This shield closes the motor's pump end, holds its locked bearing and carries the pump's mounting face. Distances run back from that face.

- Face: NEMA 145JM, pilot 114.3 x 3.5 mm, four 3/8-16 screws on 149.2 mm, at 45°. The pump's flange, 168 mm outside, lies flat on it all round the pilot.
- Bearing 6206 (62 x 16 mm): from 14 to 30 mm. A plate clamps it from behind, with two M5 screws from the face, 39 mm from the axis.
- Shell: 168 mm outside, bored 163 mm, starting at 42 mm. Four M5 through bolts pull it on, on the face screws' axes.
- Shaft: 29.36 mm, with a V-ring running on the face.
- Winding: inside radius 71 mm, from 42.5 mm on.
- Grease: 1/4-28 nipple on top, relief below.

Water pushes the shaft rearward with 950 N. The 25 kg motor hangs on the face, centred 128 mm behind it. Cooling air leaves low at both sides; keep out splashes and a 12 mm finger. 3,000 a year.

Bearing, shell and pump must share one axis, so one sand-cast grey iron part carries all three seats. The face is turned first; spigot and bearing seat are then cut in one chucking.

The seat is 15.8 mm deep for a 16 mm bearing. The bearing stands out by 0.2 mm, so the clamp presses on it and not on the hub. The thrust pulls on the two clamp screws: 475 N / 14.2 mm² = 33 MPa each.

Each face screw shares a boss with a through bolt, threaded from opposite ends. About 4 mm of iron stays between the drill points. The bosses stop at 42 mm, just short of the winding.

The floor is 6 mm thick. Inside, an 11 mm wide rib at top and bottom gives the 5 mm grease ways enough iron.

Three recesses low on each side let the air out. They are drawn at most 11.9 mm wide, but a sand casting may come out over 12 mm. They open inward over only the first 8.5 mm, and that stops the finger. Behind that a solid baffle shields the winding.

The part in build123d (millimetres):

```python
"""Front shield. Its mounting face is z = 0. Z points to the pump, so that distances back from the face are negative, and Y is up.
Sizes that end in _X are places along the whole pump's shaft, where this face lies at -108."""

import functools
import math
from build123d import *

MOTOR_FACE_X = -108
SHELL_FRONT_X = -150
DRAFT = 1.2
UNC_D = 9.525
UNF_D = 6.35
FACE_TAP = (UNC_D, 15, 7.95, 19)
GREASE_TAP = (UNF_D, 7, 5.45, 10)
TIE_TAP = (5, 16, 4.2, 18.5)
BLEND = 2.5
SHAFT_NECK_D = 29.36
SPIGOT_PLAY = 0.04
PILOT_PLAY = 0.06
MOTOR_D = 168
SHELL_WALL = 2.5
PILOT_D, PILOT_HIGH, FACE_CIRCLE, FACE_SCREWS = 114.3, 3.5, 149.2, 4
RECESS_ANGLE, RECESS_PITCH, RECESSES, RECESS_WIDE, RECESS_LENGTH, RECESS_DEEP = 5.5, 13, 3, 11.5, 25, 6
VENT_LENGTH = 8.5  # over this length each recess is open to the inside; behind it, its floor is a baffle
VENT_IN_R = 62
INDEX_D, INDEX_DEEP, INDEX_LENGTH = 1.5, 0.5, 3.5  # a mark at the seam with the shell, on the -X side
PRY_D, PRY_DEEP, PRY_GAP = 20, 2.3, 1.5  # notches at the through bolts, to lever the shield off the shell
FRONT_NIPPLE_X = -118
SHIELD_SPIGOT = 5
SHIELD_INSIDE_R = 77.5
M5_CLEAR = 5.5
FRONT_BEARING, FRONT_BEARING_X = (30, 62, 16, 9), -138  # 6206: bore, outside, width, balls
CLAMP_SCREW_R = 39
GREASE_WAY = 5
GREASE_RIB = 11
CLAMP_NIP = 0.2  # the locked bearing stands out of its hub by this, so that the clamp bears on it
FRONT_FLOOR = 6
FRONT_RIB_HIGH = 11
FRONT_RIB = (46, GREASE_RIB, 1)
FRONT_RIB_R = 57
CLAMP_BOSS = (14.5, 14.5, 6)
TIE_BOSS = (24, 20, 9)
BEARING_SHOULDER, SHAFT_GAP, RECESS_PAD_R = 4, 0.35, 69.5
MOTOR_R = MOTOR_D / 2
SHELL_BORE_R = MOTOR_R - SHELL_WALL
PRY_R, INDEX_R = MOTOR_R - PRY_DEEP + PRY_D / 2, MOTOR_R - INDEX_DEEP + INDEX_D / 2
SEAT = (Align.CENTER, Align.CENTER, Align.MIN)


def polar(radius, angle):
    return radius * math.cos(math.radians(angle)), radius * math.sin(math.radians(angle))


def pattern(count, first):
    """Angles at even steps round the axis."""
    return [first + k * 360 / count for k in range(count)]


def radial(angle, radius, z):
    """A plane that faces outward from the axis; its X lies along the axis."""
    return Plane((*polar(radius, angle), z), x_dir=(0, 0, 1), z_dir=(*polar(1, angle), 0))


def outline(corners, plane=Plane.XZ):
    """A face through corners (u, v) or (u, v, radius). On the default plane they are (r, z), to be revolved about Z."""
    with BuildSketch() as sketch:
        with BuildLine():
            Polyline(*[corner[:2] for corner in corners], close=True)
        make_face()
        for u, v, radius in [corner for corner in corners if len(corner) == 3]:
            fillet(sketch.vertices().sort_by_distance((u, v, 0))[0], radius)
    face = sketch.face()
    return plane * (face if face.normal_at().Z > 0 else -face)


def drilled(d, depth):
    """Half the section of a hole from z = 0 downward, ending in the point of a 118 degree drill."""
    return outline([(0, 0), (d / 2, 0), (d / 2, -depth), (0, -depth - 0.3 * d)])


@functools.cache
def tapped_hole(d, depth, drill, drill_depth):
    """The room of a tapped hole, from z = 0 downward, ending in the point of a 140 degree drill."""
    with BuildPart() as hole:
        revolve(outline([(0, 0), (d / 2, 0), (d / 2, -depth), (drill / 2, -depth), (drill / 2, -drill_depth),
                         (0, -drill_depth - 0.182 * drill)]), Axis.Z)
    return hole.part


FACE_ANGLES = pattern(FACE_SCREWS, 45)
CLAMP_ANGLES = pattern(2, 0)


def cast_on(casting, shapes, radius=BLEND):
    """Adds shapes to a casting, with a fillet all round their roots."""
    add(shapes)
    fillet(casting.edges(Select.NEW), radius)


RECESS_ROWS = [[start + way * (RECESS_ANGLE + k * RECESS_PITCH) for k in range(RECESSES)] for start, way in ((180, 1), (0, -1))]
TIE_BOSS_END, SHIELD_BLEND = SHELL_FRONT_X - MOTOR_FACE_X, 2
TIE_HOLES = [Plane((*polar(FACE_CIRCLE / 2, angle), TIE_BOSS_END - SHIELD_BLEND), z_dir=(0, 0, -1)) for angle in FACE_ANGLES]
GREASE_ANGLES = pattern(2, 90)
FRONT_GREASE = [radial(angle, MOTOR_R, FRONT_NIPPLE_X - MOTOR_FACE_X) for angle in GREASE_ANGLES]
CIRCLIP_X = FRONT_BEARING_X + FRONT_BEARING[2]


def bosses(plan, radius, angles, root, top):
    """Bosses or ribs round the axis, their plan a length, width and corner radius, drafted from the height root to the height top."""
    with BuildPart() as standing:
        with BuildSketch(Plane.XY.offset(root)):
            with PolarLocations(radius, len(angles), angles[0]):
                RectangleRounded(*plan)
        extrude(amount=top - root, taper=DRAFT)
        Cylinder(SHIELD_INSIDE_R + 2, 4 * abs(top), mode=Mode.INTERSECT)
    return standing.part


def shield_vents():
    """Three recesses low on each side of the pump-end shield, and the port that opens each row to the inside. The pump's flange roofs them."""
    with BuildPart() as recess:
        with BuildSketch(Plane((MOTOR_R, 0, PILOT_HIGH))):
            Rectangle(2 * RECESS_DEEP + 0.5, RECESS_WIDE + 0.5)
        extrude(amount=-RECESS_LENGTH - PILOT_HIGH, taper=DRAFT)
        fillet(recess.edges().filter_by_position(Axis.Z, -RECESS_LENGTH - 1, 0), 1.2)
    half = RECESSES * RECESS_PITCH / 2 - 1
    with BuildPart() as row:
        with BuildSketch(Plane.XY.offset(PILOT_HIGH)) as port:
            Circle(MOTOR_R - RECESS_DEEP + 2)
            Circle(VENT_IN_R, mode=Mode.SUBTRACT)
            Polygon((0, 0), polar(MOTOR_D, -half), polar(MOTOR_D, half), align=None, mode=Mode.INTERSECT)
            fillet(port.vertices(), 1.2)
        extrude(amount=-VENT_LENGTH - PILOT_HIGH, taper=DRAFT)
        with PolarLocations(0, RECESSES, -RECESS_PITCH * (RECESSES // 2), RECESSES * RECESS_PITCH):
            add(recess.part)
    return [row.part.rotate(Axis.Z, angles[RECESSES // 2]) for angles in RECESS_ROWS]


def recess_pad(middle):
    """The baffle behind a row of recesses: it keeps splashes and fingers from the winding. Its inside is flat and drafted."""
    face, top = RECESS_PAD_R, -RECESS_LENGTH - 4
    section = [(face - 6, 1 - FRONT_FLOOR), (face - 6, -FRONT_FLOOR), (face, -FRONT_FLOOR, 3), (face + 0.7, top, 4), (MOTOR_R, top - 18),
               (MOTOR_R, 1 - FRONT_FLOOR)]
    with BuildPart() as pad:
        extrude(outline(section, Plane.XZ.rotated((0, 0, middle))), MOTOR_R / 2, both=True)
        Cylinder(SHIELD_INSIDE_R + 2, MOTOR_D, mode=Mode.INTERSECT)
    return pad.part


def grease_room(seat, shoulder, floor, bore):
    """A hub's corners from the bearing's shoulder to the shaft's hole."""
    return [(seat, shoulder), (seat - BEARING_SHOULDER, shoulder), (seat - BEARING_SHOULDER - 0.5, floor, 2), (bore, floor)]


def front_shield_body():
    """Pump-end shield before it is drilled; the NEMA JM face is its z = 0."""
    joint = SHELL_FRONT_X - MOTOR_FACE_X
    end, hub_end, floor = joint - SHIELD_SPIGOT, FRONT_BEARING_X + CLAMP_NIP - MOTOR_FACE_X, -FRONT_FLOOR
    seat, shoulder, bore = FRONT_BEARING[1] / 2, CIRCLIP_X - MOTOR_FACE_X, SHAFT_NECK_D / 2 + SHAFT_GAP
    spigot, pilot = SHELL_BORE_R - SPIGOT_PLAY / 2, (PILOT_D - PILOT_PLAY) / 2
    # Inside: ribs for the grease ways, and bosses for the clamp screws, the face screws and the through bolts
    grease_ribs = bosses(FRONT_RIB, FRONT_RIB_R, GREASE_ANGLES, floor + 1, floor - FRONT_RIB_HIGH)
    clamp_bosses = bosses(CLAMP_BOSS, CLAMP_SCREW_R, CLAMP_ANGLES, floor + 1, hub_end)
    tie_bosses = bosses(TIE_BOSS, FACE_CIRCLE / 2 + 2, FACE_ANGLES, floor + 1, TIE_BOSS_END)
    with BuildPart() as shield:
        face = [(bore, 0), (pilot - 7, 0), (pilot - 6, PILOT_HIGH), (pilot - 0.5, PILOT_HIGH), (pilot, PILOT_HIGH - 0.5), (pilot, 0)]
        rim = [(MOTOR_R - 0.7, 0), (MOTOR_R, -0.7), (MOTOR_R, joint), (spigot, joint), (spigot, end + 0.7), (spigot - 0.7, end),
               (SHIELD_INSIDE_R, end), (SHIELD_INSIDE_R - 1, floor, 3)]
        hub = [(seat + 8, floor, 3), (seat + 7, hub_end), (seat + 0.5, hub_end), (seat, hub_end + 0.5), *grease_room(seat, shoulder, floor, bore)]
        revolve(outline(face + rim + hub, Plane.XZ.rotated((0, 0, 20))), Axis.Z)
        for shapes in (grease_ribs, clamp_bosses, tie_bosses):
            cast_on(shield, shapes, SHIELD_BLEND)
        add([recess_pad(row[RECESSES // 2]) for row in RECESS_ROWS])
        add(shield_vents(), mode=Mode.SUBTRACT)
    return shield.part


def grease_way_depth(bearing):
    return MOTOR_R - bearing[1] / 2 + 5


def grease_port(bearing):
    """The room of a nipple's thread and of the drilled way on to that bearing, from z = 0 downward."""
    with BuildPart() as port:
        add(tapped_hole(*GREASE_TAP))
        revolve(drilled(GREASE_WAY, grease_way_depth(bearing)), Axis.Z)
    return port.part


with BuildPart() as shield:
    add(front_shield_body())
    with PolarLocations(FACE_CIRCLE / 2, FACE_SCREWS, FACE_ANGLES[0]):
        add(tapped_hole(*FACE_TAP), mode=Mode.SUBTRACT)
    with Locations(*TIE_HOLES):
        add(tapped_hole(*TIE_TAP), mode=Mode.SUBTRACT)
    with PolarLocations(CLAMP_SCREW_R, len(CLAMP_ANGLES)):
        Hole(M5_CLEAR / 2)
    with Locations(*FRONT_GREASE):
        add(grease_port(FRONT_BEARING), mode=Mode.SUBTRACT)
    with Locations((0, 0, SHELL_FRONT_X - MOTOR_FACE_X)):
        with PolarLocations(PRY_R, FACE_SCREWS, FACE_ANGLES[0]):
            Cylinder(PRY_D / 2, PRY_GAP, align=SEAT, mode=Mode.SUBTRACT)
        with Locations((-INDEX_R, 0)):
            Cylinder(INDEX_D / 2, INDEX_LENGTH, align=SEAT, mode=Mode.SUBTRACT)

result = shield.part
```
